This is the barrel and frame of a small air cylinder; 5,000 a year. Depths run from the front face, where the rod comes out; positions from the bore's axis, seen from the front with the ports up.

- Piston: 12 mm bore, honed, plain from 7.6 to 38 mm.
- Covers: 14 mm seats, shoulders at 5.4 and 42.6 mm; their O-rings are 14.4 mm outside.
- Retaining rings: grooves 14.8 × 1 mm, from 1.2 and 45.8 mm.
- Ports: M5, 4 mm full thread, 6 mm right, at 6.5 and 41 mm deep; air enters outside the plain bore.
- Mounting: two holes 23 mm apart, upper left to lower right. M3 screws pass through, heads sunk in 6.5 × 4.5 mm; M5 at both ends, to 12 mm.
- Switch grooves left, right and below: mouth 7.6 mm, depth 3 mm, one-sided 2 mm undercut behind a 1.5 mm lip.
- Loads: 1.5 MPa; 1,400 N knocks on either ring.
- Room: 28 × 28 × 55 mm.

Three undercut grooves along the full length call for an extrusion, sawn and then machined at the ends and ports. A 25 mm square leaves 1.1 mm outside the sunk screw heads. Each undercut points away from the nearest mounting hole, since otherwise it would cut the M5 thread. The mounting holes are drilled 4.2 mm, which suits the M5 tap and passes M3.

The air hole, 1 mm wide and 6 mm off the axis, would only graze the bore. A 13.2 mm gallery behind each shoulder lets it open fully. A 30 degree cone then leads the piston seal into the bore. Similar cones at the mouth and behind the ring groove guide the cover's O-ring.

The knock bears on a 0.4 mm ledge, 18 mm² around the full circle and less at the ring's gap. At roughly 90 MPa, 6061-T6 with 240 MPa yield holds it. The rear lip repeats the front one's 1.2 mm, making the body 48 mm long. Anodising hardens the honed bore.

The model, in build123d:

```python
"""Body. Barrel, port block and mounting frame in one. Front face at z = 0, ports towards +y."""

import math
from build123d import *

BORE = 12  # H8, honed to Ra 0.2 so that it is Ra 0.4 or finer when anodised
PITCH = {3: 0.5, 4: 0.7, 5: 0.8}
TAP_DRILL = {3: 2.5, 4: 3.3, 5: 4.2}
TAP_LEAD = {m: 1.5 * pitch for m, pitch in PITCH.items()}  # the unfinished turns that a bottoming tap of form E leaves beyond the full thread
DRILL_POINT = 140  # carbide drills
EDGE_BREAK = 0.1
BODY_W, BODY_L = 25, 48
BEVEL, BEVEL_R = 2, 0.8
SLOT_DEPTH, SLOT_LIP, SLOT_R = 3, 1.5, 0.4  # switch grooves, with a lip on the side away from the mounting hole
SLOT_WALL, SLOT_MOUTH, SLOT_UNDERCUT = 3.2, 7.6, 2  # the plain wall lies SLOT_WALL off the middle of the face
SEAT_D = 14
SEAT_DEPTH = 5.4
MOUTH_D, CONE_ANGLE = 14.8, 30  # cones lead the seals into seat and bore
LIP = 1.2
RING_GROOVE_D, RING_GROOVE_W = 14.8, 1  # ANSI B27.7M for a 14 mm bore; its ledge takes the end knock at 90 MPa and yields at 240
SEAT_CONE_D = 14.4  # leads the cover's O-ring out of the ring groove into the seat
GALLERY_D = 13.2  # lets the air hole open fully; it ends under the port's middle, so that both lands of the piston stay in the bore
MOUNT_SPAN, MOUNT_ANGLE = 23, 135
MOUNT_M, MOUNT_THREAD_DEPTH = 5, 12  # of full thread
COUNTERBORE_D, COUNTERBORE_DEPTH = 6.5, 4.5  # for an ISO 4762 M3 screw on an ISO 7092 washer
PORT_M, PORT_X = 5, 6
PORT_FRONT, PORT_REAR = 6.5, 7  # from the nearer end
PORT_THREAD_DEPTH, PORT_SINK_D = 4, 5.5  # of full thread; the tap's lead runs on to 5.2
PORT_DEPTH = 6.4
AIR_HOLE_D = 1
AIR_HOLE_DEPTH = 12
PORTS = (PORT_FRONT, BODY_L - PORT_REAR)
MOUNTS = [(side * MOUNT_SPAN / 2 * math.cos(math.radians(MOUNT_ANGLE)), side * MOUNT_SPAN / 2 * math.sin(math.radians(MOUNT_ANGLE))) for side in (1, -1)]


def cone_length(large, small, half_angle):
    """The length of a cone between two diameters."""
    return (large - small) / 2 / math.tan(math.radians(half_angle))


def rim(part, diameter, z):
    """The circular edges of that diameter at that height."""
    return part.edges().filter_by(GeomType.CIRCLE).filter_by(lambda e: abs(2 * e.radius - diameter) < 1e-3 and abs(e.arc_center.Z - z) < 1e-3)


def tapped_hole(thread, thread_depth, depth, sink_d):
    """Half the section of a countersunk, blind tapped hole that runs down from z = 0. The tap's lead follows the full thread."""
    core, tapped = TAP_DRILL[thread], thread_depth + TAP_LEAD[thread]
    with BuildSketch(Plane.XZ) as half:
        Polygon((0, 0), (0, -depth - cone_length(core, 0, DRILL_POINT / 2)), (core / 2, -depth), (core / 2, -tapped), (thread / 2, -tapped),
                (thread / 2, -cone_length(sink_d, thread, 45)), (sink_d / 2, 0), align=None)
    return half.sketch


def body_section():
    """The extruded outline, seen from the rod end: a bevelled square with switch grooves right, left and below."""
    face, floor, lip = BODY_W / 2, BODY_W / 2 - SLOT_DEPTH, BODY_W / 2 - SLOT_LIP
    mouth = SLOT_MOUTH - SLOT_WALL
    right = [(face, -SLOT_WALL), (face, mouth), (lip, mouth), (lip, mouth + SLOT_UNDERCUT), (floor, mouth + SLOT_UNDERCUT), (floor, -SLOT_WALL)]
    left = [(-x, -y) for x, y in right]
    below = [(-y, -x) for x, y in reversed(right)]
    with BuildSketch() as section:
        Rectangle(BODY_W, BODY_W)
        chamfer(section.vertices(), BEVEL)
        fillet(section.vertices(), BEVEL_R)
        for groove in (right, left, below):
            Polygon(*groove, align=None, mode=Mode.SUBTRACT)
        fillet(section.vertices().filter_by(lambda v: min(abs(v.X), abs(v.Y)) < floor), SLOT_R)
    return section.sketch


def cover_seat(gallery_depth):
    """Half the section of one end of the bore: ring groove, seat and air gallery, and the cones that lead the seals in."""
    bore_at = gallery_depth + cone_length(GALLERY_D, BORE, CONE_ANGLE)
    with BuildSketch(Plane.XZ) as half:
        Polygon((0, 0), (0, -bore_at), (BORE / 2, -bore_at), (GALLERY_D / 2, -gallery_depth), (GALLERY_D / 2, -SEAT_DEPTH), (SEAT_D / 2, -SEAT_DEPTH),
                (SEAT_D / 2, -cone_length(MOUTH_D, SEAT_D, CONE_ANGLE)), (MOUTH_D / 2, 0), align=None)
        with Locations((0, -LIP)):
            Rectangle(RING_GROOVE_D / 2, RING_GROOVE_W, align=(Align.MIN, Align.MAX))
        with Locations((0, -LIP - RING_GROOVE_W)):
            Polygon((0, 0), (SEAT_D / 2, -cone_length(SEAT_CONE_D, SEAT_D, CONE_ANGLE)), (SEAT_CONE_D / 2, 0), align=None)
    return half.sketch


ends = (Plane.XY, Plane((0, 0, -BODY_L), x_dir=(1, 0, 0), z_dir=(0, 0, -1)))
with BuildPart() as body:
    extrude(body_section(), amount=BODY_L, dir=(0, 0, -1))
    Hole(BORE / 2)
    with Locations(*MOUNTS):
        Hole(TAP_DRILL[MOUNT_M] / 2)
    for end, gallery_depth in zip(ends, (PORT_FRONT, PORT_REAR)):  # the rear end is like the front
        revolve(end * cover_seat(gallery_depth), axis=Axis.Z, mode=Mode.SUBTRACT)
        with Locations(*[Plane((x, y, end.origin.Z), z_dir=end.z_dir) for x, y in MOUNTS]):
            CounterBoreHole(MOUNT_M / 2, COUNTERBORE_D / 2, COUNTERBORE_DEPTH, depth=MOUNT_THREAD_DEPTH + TAP_LEAD[MOUNT_M])
    chamfer(rim(body, COUNTERBORE_D, 0) + rim(body, COUNTERBORE_D, -BODY_L), EDGE_BREAK)
    for depth in PORTS:
        port = Plane((PORT_X, BODY_W / 2, -depth), x_dir=(1, 0, 0), z_dir=(0, 1, 0))
        revolve(port * tapped_hole(PORT_M, PORT_THREAD_DEPTH, PORT_DEPTH, PORT_SINK_D), axis=Axis(port.origin, port.z_dir), mode=Mode.SUBTRACT)
        with Locations(port):
            Hole(AIR_HOLE_D / 2, depth=AIR_HOLE_DEPTH)

result = body.part
```
